Each wheel of a 70 kg outdoor robot runs on an axle held by this part, outside a 4 mm chassis plate. Distances count outward from the plate's inner face, where a gear reducer with a 50 mm pilot, 3 mm high, sits. The plate has a 56.5 mm hole, three M6 nuts on an 80 mm circle at 0, 90 and 180°, and holes for the reducer's four M5 screws on a 70 mm circle at 45°. The axle carries two 20 x 47 x 14 bearings, starting at 45 and 65 mm, and a 30 x 47 x 7 shaft seal outside them. The wheel turns around the part: its web, from 82 mm, leaves a 61 mm hole, and its hub's flange starts at 90 mm. The tyre's middle is at 69 mm. It puts 740 N on the axle in a jolt and 26 N m when scrubbing round. Water must stay out of the chassis. 400 a year.

Everything here is round and must share one axis, so I turn it from 100 mm 6061 bar. The 46.99 mm bore for both bearings and the seal is cut in one chucking.

The barrel is 58 mm outside, which leaves 1.5 mm to the wheel's web, and ends at 89 mm, 1 mm short of the hub's flange. At its root the load gives 740 × 56 mm + 26 N m = 67 N m, under 5 MPa. The wall serves stiffness and the circlip groove, where 4.2 mm remains.

A shoulder at 45 mm stops the inner bearing, and a circlip at 79 mm holds the outer one. The seal fills the last 7 mm.

A 56.2 mm spigot centres the part in the plate, and a 50 mm recess in it takes the reducer's pilot. The flange is 9 mm thick and stepped from 92 to 96 mm, to squeeze a 2 mm O-ring to 1.6 mm against the plate. Its seven holes are drilled through. They lie inside the O-ring, so each screw goes in with a ring of sealant under its head; without it, water would run down the holes into the chassis.

CAD program (FreeCAD, mm):

```python
"""Axle housing."""

import math
import FreeCAD as App
import Part
from FreeCAD import Vector

CLEAR = {2.5: 2.9, 3: 3.4, 4: 4.5, 5: 5.5, 6: 6.6, 8: 9}
B6204 = (20, 47, 14)
THICK_CORD = 2
RING_SET = 0.8
SEAT_TIGHT = 0.01  # K7 bearing seats in aluminium, on the diameter


def polar(radius, angle):
    return (radius * math.cos(math.radians(angle)), radius * math.sin(math.radians(angle)))


def circle_of(diameter, count, z, start=0):
    return [(*polar(diameter / 2, start + 360 * k / count), z) for k in range(count)]


def level(points, z):
    return [(p[0], p[1], z) for p in points]


def clearance(points, m, depth):
    return [Part.makeCylinder(CLEAR[m] / 2, depth, Vector(*p), Vector(0, 0, -1)) for p in points]


PLATE = 4
PILOT_60 = 50
CIRCLE_60 = 70
HOUSING_FACE, HOUSING_FLANGE, HOUSING_END, HOUSING_RING = PLATE, 13, 89, 92
HOUSING_D, HOUSING_BARREL, HOUSING_SPIGOT, HOUSING_WAY, HOUSING_CIRCLE = 96, 58, 56.2, 41, 80
INNER_BEARING, OUTER_BEARING = 45, 65
CLIP_Z = OUTER_BEARING + B6204[2]
CLIP_47 = (49.5, 1.75, 1.85)  # DIN 472: groove, ring, groove's width
REDUCER_SPOTS = circle_of(CIRCLE_60, 4, 0, 45)
HOUSING_SPOTS = [(*polar(HOUSING_CIRCLE / 2, a), 0) for a in (0, 90, 180)]
HOUSING_HOLES = clearance(level(HOUSING_SPOTS, HOUSING_FLANGE), 6, HOUSING_FLANGE - HOUSING_FACE)
REDUCER_HOLES = clearance(level(REDUCER_SPOTS, HOUSING_FLANGE), 5, HOUSING_FLANGE - HOUSING_FACE)


def groove(radius, to, z0, z1):
    return [(radius, z0), (to, z0), (to, z1), (radius, z1)]


AXLE_BORE = B6204[1] - SEAT_TIGHT
BARREL_FILLET = 1
AXLE_HOUSING = [(PILOT_60 / 2, 0.5, 0.5), (HOUSING_SPIGOT / 2, 0.5, 0.5), (HOUSING_SPIGOT / 2, HOUSING_FACE), (HOUSING_RING / 2, HOUSING_FACE),
                (HOUSING_RING / 2, HOUSING_FACE + RING_SET * THICK_CORD), (HOUSING_D / 2, HOUSING_FACE + RING_SET * THICK_CORD, 0.3),
                (HOUSING_D / 2, HOUSING_FLANGE, 0.5), (HOUSING_BARREL / 2, HOUSING_FLANGE), (HOUSING_BARREL / 2, HOUSING_END, 1), (AXLE_BORE / 2, HOUSING_END, 0.8),
                *groove(AXLE_BORE / 2, CLIP_47[0] / 2, CLIP_Z + CLIP_47[2], CLIP_Z), (AXLE_BORE / 2, INNER_BEARING), (HOUSING_WAY / 2, INNER_BEARING),
                (HOUSING_WAY / 2, PLATE), (PILOT_60 / 2, PLATE)]


def section(corners):
    """A turned section through corners (x, z), each with a chamfer as a third number, ready to be revolved about z."""
    sharp = [Vector(c[0], 0, c[1]) for c in corners]
    points = []
    for k, corner in enumerate(corners):
        p = sharp[k]
        if len(corner) > 2:
            for neighbour in (sharp[k - 1], sharp[(k + 1) % len(sharp)]):
                points.append(p + (neighbour - p).normalize() * corner[2])
        else:
            points.append(p)
    return Part.Face(Part.makePolygon(points + [points[0]]))


housing = section(AXLE_HOUSING).revolve(Vector(0, 0, 0), Vector(0, 0, 1), 360)

# fillet where the barrel meets the flange
root = [e for e in housing.Edges
        if isinstance(e.Curve, Part.Circle)
        and abs(e.Curve.Radius - HOUSING_BARREL / 2) < 1e-4
        and abs(e.Curve.Center.z - HOUSING_FLANGE) < 1e-4]
housing = housing.makeFillet(BARREL_FILLET, root)

result = housing.cut(HOUSING_HOLES + REDUCER_HOLES)
Part.show(result)
```
